For an electric cylinder with 10 kN of thrust, we need the tube in which its piston slides and turns. We make 360 a year, too few to pay for a die.

The piston's guide strips measure 49.8 mm across. Its body is 53 mm long and travels 150 mm, with 3 mm spare at each end before it meets a rubber buffer. Each buffer is 22 mm long, with a 55.7 mm rim at the end cap and 51 mm across at the end toward the piston, and must be kept from following the piston. Beyond each buffer an end cap enters 7 mm, with a 55.95 mm spigot and four M6 screws on a 46.5 mm square.

Air must get past the piston. From the lower end, an M6 breather sits at 44 mm on the side toward the motor, and an M6 grease hole at 98 mm on a side next to it. Magnetic switches must be adjustable along the tube. The motor stands 60 mm from the axis.

A stock cylinder profile for 50 mm bore suits this: 65 mm square, in 6063-T6, with the cap screws' pitch already in it. It is sawn, faced, bored, broached for the air groove and tapped, so no die is needed.

The length adds up from the inside: 53 + 150 + 2 × (3 + 22 + 7) = 267 mm. Each end is bored to 56 mm for 29 mm, which takes spigot and buffer. The step back to the 50 mm bore keeps the buffer in its place. It overlaps the buffer's 51 mm end by only 0.5 mm all round, so its edge is deburred but not chamfered. The four corner holes are tapped M6, 18 mm deep.

A groove 8.6 mm wide and 2.5 mm deep runs along the bore on the motor's side. It lets air past the piston, and the breather opens into it. Two flanks have switch slots with a 4 mm mouth over the full length, so the switches can be set anywhere. The grease hole lies midway between the slots of one flank.

CAD program (build123d, mm):

```python
"""Barrel."""

from build123d import *

FORK_TOP = 69
CASE_HEIGHT = 59
PLATE_Z, PLATE_T = FORK_TOP + CASE_HEIGHT, 10
BLOCK_Z, BLOCK_HEIGHT = PLATE_Z + PLATE_T, 48
BARREL_Z, BARREL_LENGTH = BLOCK_Z + BLOCK_HEIGHT, 267
SQUARE, SQUARE_R, BORE, PORT_PITCH = 65, 5, 50, 46.5  # ISO 15552, bore 50
PORTS = [(x * PORT_PITCH / 2, y * PORT_PITCH / 2) for x in (-1, 1) for y in (-1, 1)]
PORT_D, PORT_THREAD = 5, 18
SLOT_X, SLOT_MOUTH, SLOT_WIDTH, SLOT_LIP, SLOT_DEPTH = 16, 4, 5.4, 1, 4.5
FLUTE_X, MIDDLE_FLUTE_X, FLUTE_WIDTH, FLUTE_DEPTH = 24, 9, 2.4, 1
AIRWAY_WIDTH, AIRWAY_TO = 8.6, 27.5  # a groove along the bore lets the air pass the piston
REGISTER_D, SPIGOT = 56, 7
STOP_T = 22
GREASE_PLUG_Z = 284
BREATHER_Z = 230
FOOTED = (Align.CENTER, Align.CENTER, Align.MIN)
HUNG = (Align.CENTER, Align.CENTER, Align.MAX)


def square_outline():
    with BuildSketch() as outline:
        RectangleRounded(SQUARE, SQUARE, SQUARE_R)
    return outline.sketch


FLUTE = [(-FLUTE_WIDTH / 2, 0), (-FLUTE_WIDTH / 4, FLUTE_DEPTH), (FLUTE_WIDTH / 4, FLUTE_DEPTH), (FLUTE_WIDTH / 2, 0)]
HALF_SLOT = [(SLOT_WIDTH / 2, SLOT_DEPTH), (SLOT_WIDTH / 2, SLOT_LIP), (SLOT_MOUTH / 2, SLOT_LIP), (SLOT_MOUTH / 2, 0)]
SLOT = [(-x, y) for x, y in reversed(HALF_SLOT)] + HALF_SLOT
FLANK, FLUTED = [(FLUTE_X, FLUTE), (SLOT_X, SLOT)], [(FLUTE_X, FLUTE), (MIDDLE_FLUTE_X, FLUTE)]


def barrel_section():
    """Switch slots and flutes in both flanks, four flutes toward the motor, and a plain back."""
    with BuildSketch() as section:
        add(square_outline())
        for angle, grooves in ((0, FLANK), (180, FLANK), (90, FLUTED)):
            with Locations(Rot(0, 0, angle)):
                for place, shape in grooves:
                    with Locations((-place, -SQUARE / 2), (place, -SQUARE / 2)):
                        Polygon(*reversed(shape), align=None, mode=Mode.SUBTRACT)
        Circle(BORE / 2, mode=Mode.SUBTRACT)
        Rectangle(AIRWAY_TO, AIRWAY_WIDTH, align=(Align.MIN, Align.CENTER), mode=Mode.SUBTRACT)
        with Locations(*PORTS):
            RegularPolygon(PORT_D / 2, 8, major_radius=False, mode=Mode.SUBTRACT)
    return section.sketch


with BuildPart() as barrel:
    extrude(barrel_section(), amount=BARREL_LENGTH)
    with Locations(Pos(0, 0, BARREL_LENGTH), Rot(180, 0, 0)):
        Cylinder(REGISTER_D / 2, SPIGOT + STOP_T, align=HUNG, mode=Mode.SUBTRACT)
        Cone(REGISTER_D / 2, REGISTER_D / 2 + 0.6, 0.6, align=HUNG, mode=Mode.SUBTRACT)
        with Locations(*PORTS):
            Cylinder(6 / 2, PORT_THREAD, align=HUNG, mode=Mode.SUBTRACT)
    with Locations(Pos(0, 0, GREASE_PLUG_Z - BARREL_Z) * Rot(90, 0, 0), Pos(0, 0, BREATHER_Z - BARREL_Z) * Rot(0, 90, 0)):
        Cylinder(6 / 2, SQUARE, align=FOOTED, mode=Mode.SUBTRACT)

result = barrel.part
```
